Customers bolt their payload to this plate, which rides on a linear motor carriage and tows a cable chain. Datum: carriage centre; x to the right, y along the travel, in mm.

- Motor housing below: flat top, x ±25.2, y ±30.15, with 6-32 threads 6.5 deep at x ±12.7, y ±26.65.
- Payload: 2 kg, speeding up at 1 g; 6-32 screws from above at x -21.1 and 28.4, y ±22.25. It sits flat on the plate.
- Sensor bracket below: M3 threads at x 46.8, y ±10, in a flange 6 thick; the bracket reaches x 51.3.
- Chain bracket on top: foot 2.5 thick, 22.5 wide, y -32 to -12, with M3 x 8 countersunk screws at x 61.3 and 69.3, y -24.2.
- Right-hand limit for the moving parts: x 80.
- Indoor use. 300 plates are needed a year.

Payload, sensor and chain all hang on one flat piece, and no screw head may stand in the payload's way. I mill it from 10 mm plate of 6061-T6 in two set-ups and anodise it black.

The main area, 76.2 x 63.5 mm, takes in the housing's screws and the sensor bracket. Only the chain needs to go further, so an ear 26.7 mm long runs out to x 76.7 at the near end; the rest of that side stays open.

At 6.35 mm thick, the 3.7 mm counterbores for the housing screws leave 2.65 mm under the heads. A 5/16 in screw then reaches 5.25 mm into the housing. The chain's M3 screws get 5.5 mm of thread.

Payload holes are tapped through. The left pair lies over the housing, so payload screws may enter no more than 6.35 mm before they bottom on it.

The model, in build123d:

```python
"""Top plate. x and y count from the carriage's centre; the underside, which lies on the motor housing, is at z 21.6."""

from build123d import *

M3 = (3, 0.5, 2.5, 3.4)
UNC6 = (3.5, 0.794, 2.7, 3.8)  # 6-32 UNC
UNC6_BORE, UNC6_BORE_DEEP = 6.5, 3.7  # counterbore for a No. 6 cap screw
M3_BORE, M3_BORE_DEEP = 6, 3.3  # counterbore for ISO 4762 M3
EDGE = 0.4  # chamfer on milled edges
BASE_W = 101.6
PLATEN_W = 49.8
PLATEN_X = PLATEN_W / 2
FORCER_H = 21.6
TOP_HOLES = (25.4, 53.3)  # 6-32, across and along
PLATE_L, PLATE_W, PLATE_T = 63.5, 76.2, 6.35
EAR_L, EAR_R, PLATE_CORNER = 26.7, 4.2, 1  # the ear carries the chain and reaches x 76.7
PLATE_TOP = FORCER_H + PLATE_T
PAYLOAD_X, PAYLOAD_Y = (-21.1, 28.4), 22.25  # 6-32
HANGER_HOLE_X, HANGER_HOLES = 46.8, 20
CHAIN_X = 90.2  # from the plate's left edge
MOVING_PIN_Y = -8.2
FOOT_HOLES, FOOT_HOLE_Y = 8, -16


def foot_holes(x, pin_y):
    return [(x + side * FOOT_HOLES / 2, pin_y + FOOT_HOLE_Y) for side in (-1, 1)]


TOP_AT = [(sx * TOP_HOLES[0] / 2, sy * TOP_HOLES[1] / 2) for sy in (-1, 1) for sx in (-1, 1)]
PAYLOAD_AT = [(x, side * PAYLOAD_Y) for side in (-1, 1) for x in PAYLOAD_X]
HANGER_AT = [(HANGER_HOLE_X, side * HANGER_HOLES / 2) for side in (-1, 1)]


def plate_outline():
    """Corners of the top plate, clockwise, each with its radius."""
    left, near, ear = -PLATEN_X, -PLATE_L / 2, EAR_L - PLATE_L / 2
    corners = [(left, near), (left, -near), (left + PLATE_W, -near), (left + PLATE_W, ear), (left + BASE_W, ear), (left + BASE_W, near)]
    return [(*corner, EAR_R if k == 3 else PLATE_CORNER) for k, corner in enumerate(corners)]


with BuildPart() as plate:
    with BuildSketch(Plane.XY.offset(FORCER_H)) as outline:
        Polygon(*[corner[:2] for corner in reversed(plate_outline())], align=None)
        for x, y, radius in plate_outline():
            fillet(outline.vertices().sort_by_distance((x, y, 0))[0], radius)
    extrude(amount=PLATE_T)
    chamfer(plate.faces().sort_by(Axis.Z)[-1].edges(), EDGE)
    with Locations((0, 0, PLATE_TOP)):
        with Locations(TOP_AT):
            CounterBoreHole(UNC6[3] / 2, UNC6_BORE / 2, UNC6_BORE_DEEP)
        with Locations(HANGER_AT):
            CounterBoreHole(M3[3] / 2, M3_BORE / 2, M3_BORE_DEEP)
        with Locations(PAYLOAD_AT):
            Hole(UNC6[0] / 2)
        with Locations(foot_holes(CHAIN_X - PLATEN_X, MOVING_PIN_Y)):
            Hole(M3[0] / 2)

result = plate.part
```
